This cap closes a hip drive's motor, carries the rotor's bearings and holds an angle sensor. z runs along the axis toward the gears.

- Housing: end face z = -15.8, 87 across, 72 bore 2.9 deep. On a 79 circle: four M3 threads at 45 degrees and onward by 90, and 3.1 holes at 90 and 260 degrees for guide pins 3 × 20, the holes 18.5 deep. Seal: O-ring 70 × 1.
- Two 688 bearings (16 × 5), z = -10 to -5 and -4 to 1. The rear one locates, the other floats.
- Winding ends: 53.6 to 66 across, down to z = -15.4; the stator's iron ends at -10.4.
- Rotor: magnet ring, bore 40, z = -12.4 to 1.6; skirt, bore 36, to -8; web at 1.5. The sensor's magnet sits on the shaft's end in a holder 10.5 across, and reaches z = -13.1.
- Sensor board 17 × 36, at z = -16.6 to -15, chip central, edges 4 and 13 from it; two M3 screws 28 apart; thin lead out sideways.
- A cover starts at z = -18.8.

Magnets pull hard during fitting and removal. 400 yearly.

There are only 3 mm behind the housing, so the cap nests inside the rotor instead of growing backward. It is turned from 6061 with spigot, O-ring groove and bearing seats in one set-up, because the rotor's air gap depends on their alignment. Then it is milled, and anodised with the bearing seats masked: the layer would narrow them by about 0.01 mm.

The back lies at z = -18.3. A trough 67.4 by 51 mm across takes the winding ends and leaves a 2 mm web. Inside it, recesses of 46 and 36 mm sink the sensor board and its screw heads below the back, and a groove 8 × 1 mm leads the cable out. The outside steps to 38.8 and 34 mm to clear magnet ring and skirt, and the 22 mm boss round the bearings ends 0.5 mm short of the web.

The rear bearing's seat is 15.99 mm, a press fit; the front one is 16.01, so that bearing can float. The guide pins are pressed in and stand out 17.5 mm. The magnets enter the stator's iron over the last 12 mm, so the pins are 5.5 mm into the housing before the magnets reach it. Two M3 threads jack the cap off again.

The model, in CadQuery:

```python
"""Rear cap."""

import math
import cadquery as cq

CLEAR = {3: 3.4, 4: 4.5, 5: 5.5, 6: 6.6}  # clearance holes, ISO 273
BREAK = 0.3  # broken edge
LEAD = 0.5  # lead-in of bores and seats
TIGHT = 0.03  # a reamer this much under size makes a dowel's seat
END_TURNS = 5
HOUSING_D = (87, 80)
HOUSING_Z = (-15.8, 35)
CAP_CIRCLE = 73
CAP_SCREWS = 8
REAR_CIRCLE, REAR_SCREWS, REAR_T, REAR_WEB = 79, 4, 2.5, 2
REAR_SPIGOT, REAR_BOSS, REAR_LIP = (72, 67.4, 2.6), 22, 14  # outside, inside and length
REAR_NEST = [(46, -14.7, 51), (36, -11, 38.8, -8.6)]  # the encoder's recess inside the rotor: diameter and floor of each step, and its wall
REAR_LAND, REAR_GROOVE = (34, -6), (8, 1)  # the step that the encoder's screws go into; the way for its flat lead
GUIDE_PIN = 3
GUIDE_PIN_ANGLES, JACK_ANGLES = (90, 260), (110, 290)  # the cap fits one way only; two threads draw it off again
O_GROOVE = (70.4, 1.5)
BALL_OD = 16
BALL_W = 5
BALL_Z = (-10, -4)
BALL_SEATS = (BALL_OD - 0.01, BALL_OD + 0.01)  # the rear one is pressed in and locates the rotor; the other comes on the shaft and floats, H7
ENCODER_PITCH = CAP_CIRCLE * math.sin(math.pi / CAP_SCREWS)  # the same board also fits two of the eight screws on a 73 circle at the drive's other end


def polar(radius, angle):
    return (radius * math.cos(math.radians(angle)), radius * math.sin(math.radians(angle)))


def chamfered(profile):
    """Outline of a turned piece, from its outside and inside, each a rising list of (diameter, z) or (diameter, z, chamfer), with the chamfers drawn out."""
    outside, inside = profile
    loop, drawn = [*outside, *inside[::-1]], []
    for k, (d, z, *size) in enumerate(loop):
        here = cq.Vector(d / 2, z)
        if size:
            for p in (loop[k - 1], loop[(k + 1) % len(loop)]):
                corner = here + (cq.Vector(p[0] / 2, p[1]) - here).normalized() * size[0]
                drawn.append((corner.x, corner.y))
        else:
            drawn.append((d / 2, z))
    return drawn


GUIDE_PIN_HOLES, JACK_HOLES = ([polar(REAR_CIRCLE / 2, angle) for angle in angles] for angles in (GUIDE_PIN_ANGLES, JACK_ANGLES))
REAR_Z = (HOUSING_Z[0] - REAR_T, HOUSING_Z[0] - REAR_T + REAR_WEB, HOUSING_Z[0] + REAR_SPIGOT[2], BALL_Z[1] + BALL_W)  # back, web's inner face, ends of spigot and boss
O_RING_Z, ENCODER_FLOOR = HOUSING_Z[0] + 1.1, REAR_NEST[1][1]
(WIDE_NEST, DEEP_NEST), SPIGOT_D = REAR_NEST, REAR_SPIGOT[0] - 0.05
REAR_PROFILE = ([(HOUSING_D[0] - 0.2, REAR_Z[0], BREAK), (HOUSING_D[0] - 0.2, HOUSING_Z[0]), (SPIGOT_D, HOUSING_Z[0]), (SPIGOT_D, REAR_Z[2], BREAK), (DEEP_NEST[2], REAR_Z[2]),
                 DEEP_NEST[2:], (REAR_LAND[0], DEEP_NEST[3]), (*REAR_LAND, BREAK), (REAR_BOSS, REAR_LAND[1]), (REAR_BOSS, REAR_Z[3], BREAK)],
                [(WIDE_NEST[0], REAR_Z[0], BREAK), WIDE_NEST[:2], (DEEP_NEST[0], WIDE_NEST[1]), DEEP_NEST[:2], (REAR_LIP, ENCODER_FLOOR), (REAR_LIP, BALL_Z[0]), (BALL_SEATS[0], BALL_Z[0]), (BALL_SEATS[0], BALL_Z[0] + BALL_W),
                 (BALL_SEATS[1], BALL_Z[1]), (BALL_SEATS[1], REAR_Z[3], LEAD)])
ENCODER_HOLES = [(0, hand * ENCODER_PITCH / 2) for hand in (-1, 1)]
REAR_SINK = 6.8  # ISO 10642 M3

# a trough for the windings' ends
trough = cq.Workplane("XY", origin=(0, 0, REAR_Z[1])).circle(REAR_SPIGOT[1] / 2).circle(WIDE_NEST[2] / 2).extrude(END_TURNS)
o_groove = (
    cq.Workplane("XY", origin=(0, 0, O_RING_Z))
    .circle(SPIGOT_D / 2 + 1)
    .circle(O_GROOVE[0] / 2)
    .extrude(O_GROOVE[1] / 2, both=True)
)
lead_groove = cq.Workplane("XY", origin=(0, 0, REAR_Z[0])).box(HOUSING_D[0], *REAR_GROOVE, centered=(False, True, False))

back = cq.Workplane(cq.Plane(origin=(0, 0, REAR_Z[0]), xDir=(1, 0, 0), normal=(0, 0, -1)))
front = cq.Workplane("XY", origin=(0, 0, REAR_Z[3]))

result = (
    cq.Workplane("XZ")
    .polyline(chamfered(REAR_PROFILE))
    .close()
    .revolve(360, (0, 0, 0), (0, 1, 0))
    .cut(trough)
    .cut(o_groove)
    .cut(lead_groove)
    .copyWorkplane(back)
    .polarArray(REAR_CIRCLE / 2, 180 / REAR_SCREWS, 360, REAR_SCREWS)
    .cskHole(CLEAR[3], REAR_SINK, 90)
    .copyWorkplane(front)
    .pushPoints(GUIDE_PIN_HOLES)
    .hole(GUIDE_PIN - TIGHT)
    .copyWorkplane(front)
    .pushPoints(JACK_HOLES + ENCODER_HOLES)
    .hole(3)
)
```
